In a haptic glove's finger drive, a square-headed screw and a slider behind it move along one line above a motor. This piece closes the case and guides them. Datum: that line; x runs rearward from the case's front wall.

1. The screw's head, 5 x 5 mm, must slide but not turn under 32 N mm.
2. The slider is 5 mm wide, reaches 3.1 mm below the line and travels 16.5 mm, back to x = 27.2. A 2.5 mm ferrule trails behind it.
3. Hold a 2 x 30 mm rod 5.9 mm aside and 3.9 mm above. The slider's ear rides on it from 2.1 mm above the line, against a 2.1 N spring.
4. On the other side, carry a 27 x 7 x 2.2 mm sensor centred at x = 15. Its 1.5 mm lever reaches 2.2 mm out, into the slider.
5. The case's top is 4.4 mm below the line, with pilots for 1.6 mm screws at x = 7.7, 7.5 mm either side.
6. Keep the motor, which ends at x = 26.5 along its top, and the screw's nut, whose rear face is at x = -0.3, from backing out.
7. 750 a year.

Guide, rod seats, sensor seat and lid come out as one powder-printed PA12 piece, so their positions don't add up over several joints.

The trough is 5.4 mm wide, 0.2 mm a side over the screw's head. At 32 N mm the head's edges press on the walls with about 32 / 4.2 = 8 N, which 1 mm walls on a 1.05 mm floor can take. The wall on the rod's side stops 1.9 mm above the line, so the slider's ear passes over it.

A post at each end holds the rod. Both seats are reamed to 1.97 mm in line, so the rod presses in straight. The front post is also the spring's seat.

The sensor lies against the outside of the other wall, and a 19.5 mm slot gives its 1.5 mm lever the 16.5 mm of travel, with 0.75 mm to spare at each end. The slot is open upward, so that the lever goes in from above, and over the last 11 mm of the screw's way back the whole head is beside it. With the lever level with the line, the slot would begin 1.05 mm below it. When the nut drives the screw back, the head's upper edge, 2.3 mm above the line, would then find no wall. Only the lower edge on the rod's side would bear, with 32 / 2.3 = 14 N, and that would push the screw aside. So the sensor sits on a ledge 3 mm above the floor, and its lever runs 3 mm above the line. The wall under the slot stands to 1.95 mm above the line, and the force is 32 / 4.2 = 8 N there too. The ledge is only 1.5 mm wide, which leaves 0.8 mm to the 3 mm head of the screw in the ear beside it. The lever still meets the slider, whose groove runs up to 5.7 mm above the line. The rear wall is slotted 3 mm wide for the ferrule. Under the floor, a rib reaches down just behind the motor. The piece's front end, 0.3 mm behind the nut, keeps that in. Two ears with 1.9 mm holes take the screws.

CAD program (CadQuery, mm):

```python
"""Drive lid. Here x runs forward, with the case's front wall at x = -24.8; the brief's x runs rearward from that wall. The rod is on +y."""

import math
import cadquery as cq

WALL, PLAY = 1.2, 0.25
DOWEL_BORE = 1.97
SMALL_CLEAR = 1.9
BEND = 90
SECTOR_R = 10.5
PER_DEGREE = math.radians(SECTOR_R)
GEAR_X, MOTOR_FACE, BULKHEAD_T = -24.5, -26.3, 1.5
STOP_HEAD = (5, 3)
SLIDER = 8
EAR_Z = 2.1
FERRULE = (2.5, 6)
ROD = (5.9, 3.9)
ROD_SEAT = 3
ROD_WALL = 1.9
TRACK = (27, 7, 2.2)
LEVER_W = 1.5
LEVER_Z = 3  # above the line, so that the wall under the lever's slot holds the screw's head
TRACK_LEDGE = 1.5  # under the sensor, clear of the screw in the ear
MOTOR_W = 10
GEARHEAD = 9
MOTOR_CAN = 15
LID_X, LID_FLOOR, LID_EAR, LID_WALL, LID_SCREW_X = (-54.8, -24.8), (-4.4, -3.35), -2.9, 1, -32.5
CASE_FEET = [(-46, -7.5), (-46, 7.5), (-23.5, 0)]
FOOT_D = 5


def block(xs, ys, zs):
    return cq.Workplane("XY", origin=(xs[0], ys[0], zs[0])).box(
        xs[1] - xs[0], ys[1] - ys[0], zs[1] - zs[0], centered=False
    )


def either(half):
    return -half, half


def bore(x, way, d, depth, lead):
    """A hole for the rod, along x from one end of the lid, with its lead-in."""
    return (
        cq.Workplane("XY", origin=(x, *ROD))
        .polyline([(0, 0), (0, d / 2 + lead), (way * lead, d / 2), (way * depth, d / 2), (way * depth, 0)])
        .close()
        .revolve(360, (0, 0), (1, 0))
    )


ENCODER_X = MOTOR_FACE - GEARHEAD - MOTOR_CAN - 1
POCKET_HALF = MOTOR_W / 2 + 0.1
TROUGH_HALF = STOP_HEAD[0] / 2 + 0.2
SPRING_SEAT = LID_X[1] - BULKHEAD_T


def stop_head(bend):
    """Where the screw's head meets the slider, with the knuckle at this bend."""
    return GEAR_X - STOP_HEAD[1] - (BEND - bend) * PER_DEGREE


def make_drive_lid():
    """Shuts the motor and the nut in; its trough keeps the screw from turning, and carries the slider's rod and the knuckle's sensor."""
    wall, rear = TROUGH_HALF + LID_WALL, stop_head(0) - SLIDER - 0.3
    post = (ROD[0] + ROD_WALL + 0.3, ROD[1] + ROD_WALL + 0.3)
    track_x = [stop_head(BEND / 2) - SLIDER / 2 + x for x in either(TRACK[0] / 2 + 0.1)]
    seat = LID_FLOOR[1] + LEVER_Z  # the sensor's underside

    part = (
        block(LID_X, either(POCKET_HALF + WALL), LID_FLOOR)
        .union(block(LID_X, (-wall, -TROUGH_HALF), (LID_FLOOR[1], seat + TRACK[1])))
        .union(block(LID_X, (TROUGH_HALF, wall), (LID_FLOOR[1], EAR_Z - 0.2)))
        .union(block((LID_X[0], rear), (-wall, wall), (LID_FLOOR[1], TRACK[1] + LID_FLOOR[1])))
    )
    for x0, x1 in ((LID_X[0], rear), (SPRING_SEAT, LID_X[1])):
        part = part.union(
            cq.Workplane("YZ", origin=(x0, 0, 0))
            .polyline([
                (TROUGH_HALF, LID_FLOOR[1]),
                (POCKET_HALF + WALL, LID_FLOOR[1]),
                (post[0], 0),
                post,
                (TROUGH_HALF, post[1]),
            ])
            .close()
            .extrude(x1 - x0)
        )
    part = part.union(block((track_x[1], LID_X[1]), (-POCKET_HALF - WALL, -wall), (LID_FLOOR[1], LEVER_Z)))
    part = part.union(
        block((ENCODER_X - 1.6, ENCODER_X - 0.1), either(POCKET_HALF - 0.15), (LID_FLOOR[0] - 1.3, LID_FLOOR[0]))
    )  # behind the motor

    ears = cq.Workplane("XY", origin=(0, 0, LID_FLOOR[0])).pushPoints([(LID_SCREW_X, y) for _, y in CASE_FEET[:2]])
    part = part.union(ears.circle(FOOT_D / 2).extrude(LID_EAR - LID_FLOOR[0]))
    part = part.cut(ears.circle(SMALL_CLEAR / 2).extrude(LID_EAR - LID_FLOOR[0]))

    part = part.union(block(track_x, (-wall - TRACK_LEDGE, -wall), (LID_FLOOR[1], seat)))
    lever_x = [stop_head(bend) - SLIDER / 2 + x for bend, x in zip((0, BEND), either(LEVER_W))]
    part = part.cut(block(lever_x, (-wall, -TROUGH_HALF), (LEVER_Z - LEVER_W / 2 - 0.3, LEVER_Z + TRACK[1])))
    part = part.cut(
        block((LID_X[0], rear), either(FERRULE[0] / 2 + PLAY), (-FERRULE[0] / 2 - PLAY, TRACK[1]))
    )
    for x, way in zip(LID_X, (1, -1)):
        part = part.cut(bore(x, way, DOWEL_BORE, ROD_SEAT, 0.2))
    return part


result = make_drive_lid()
```
